Two free-running wheels trail behind a light walking toy, and each needs a tread that grips a smooth table.

- The rim is moulded plastic, 11 mm wide. From its inner face it is 24 mm across for 9.3 mm, then steps down to 20.6 mm for the rest.
- The wheel must hold its axle 14 mm above the floor.
- The tyre must stay on without glue, and must not creep towards the body.
- A child fits it by hand.
- Load: up to 8 N a wheel, on tables and indoor floors.
- Wheels should look like a small vehicle's.
- 60,000 a year.

To stay on without glue, the tyre is moulded 2.5 % smaller than its rim, 23.4 mm inside for a 24 mm seat, and stretched into place. Natural rubber does that easily and grips well. It is pressed between two mould halves.

The step in the rim is used as a stop. The tyre has an inward lip, 1.7 mm wide, at its outer face, which lies against the step and keeps it from creeping towards the body. Outward, only the stretch holds it.

The outside is moulded at 27.5 mm, with 2.05 mm of rubber over the seat. Stretching it on adds roughly a quarter of a millimetre to the radius: the rubber keeps its volume, so the radius becomes √(13.75² + 12² − 11.7²) ≈ 14.0 mm, which is the axle height. Moulded at 28 mm, the tyre would hold the axle about 14.25 mm above the floor, a quarter of a millimetre too high. The tread is shallow: three grooves 0.4 mm deep round the tyre, and slanting cross grooves in four rows of twenty. At that depth the soft rubber strips from a two-part mould with no slides. The shoulders are rounded by 1.4 mm, and a fine ring marks the outer wall.

CAD program (CadQuery, mm):

```python
"""Tyre. As moulded: smaller inside than the rim that it is stretched on."""

from math import cos, radians
import cadquery as cq

TYRE_D = 27.5  # stretches to 28 on the rim
WHEEL_W = 11
RIM_R = 12
RIM_SHOULDER = 9.3
RIM_LIP_R = 10.3
TYRE_STRETCH = 0.025
WALL_RING_R, WALL_RING_W, WALL_RING_DEPTH = 11.5, 0.4, 0.2  # a fine line round the outer wall
TYRE_SHOULDER, TREAD_BLOCKS, TREAD_ROWS, TREAD_W, TREAD_DEPTH, TREAD_SLANT = 1.4, 20, 4, 0.5, 0.4, 20

r, row = TYRE_D / 2, WHEEL_W / TREAD_ROWS
seat, lip = (radius * (1 - TYRE_STRETCH) for radius in (RIM_R, RIM_LIP_R))
tyre = (
    cq.Workplane("XZ")
    .polyline([(seat, 0), (r, 0), (r, WHEEL_W), (lip, WHEEL_W), (lip, RIM_SHOULDER), (seat, RIM_SHOULDER)])
    .close()
    .revolve(360, (0, 0, 0), (0, 1, 0))
    .edges(cq.selectors.RadiusNthSelector(-1))
    .fillet(TYRE_SHOULDER)
)
tread_rings = (
    cq.Workplane("XZ")
    .pushPoints([(r, k * row) for k in range(1, TREAD_ROWS)])
    .rect(2 * TREAD_DEPTH, TREAD_W)
    .revolve(360, (0, 0, 0), (0, 1, 0))
)
wall_ring = (
    cq.Workplane("XZ")
    .moveTo(WALL_RING_R, WHEEL_W)
    .rect(WALL_RING_W, 2 * WALL_RING_DEPTH)
    .revolve(360, (0, 0, 0), (0, 1, 0))
)
tyre = tyre.cut(tread_rings).cut(wall_ring)

# Cross grooves, staggered and slanting the other way from row to row
for k in range(TREAD_ROWS):
    groove = (
        cq.Workplane("XY")
        .box(2 * (TREAD_DEPTH - 0.05), TREAD_W, row / cos(radians(TREAD_SLANT)))
        .rotate((0, 0, 0), (1, 0, 0), (-1) ** k * TREAD_SLANT)
        .val()
    )
    grooves = (
        cq.Workplane("XY", origin=(0, 0, (k + 0.5) * row))
        .polarArray(r, (k % 2 + 0.5) * 180 / TREAD_BLOCKS, 360, TREAD_BLOCKS)
        .eachpoint(lambda loc: groove.moved(loc), useLocalCoordinates=True)
    )
    tyre = tyre.cut(grooves)

result = tyre
```
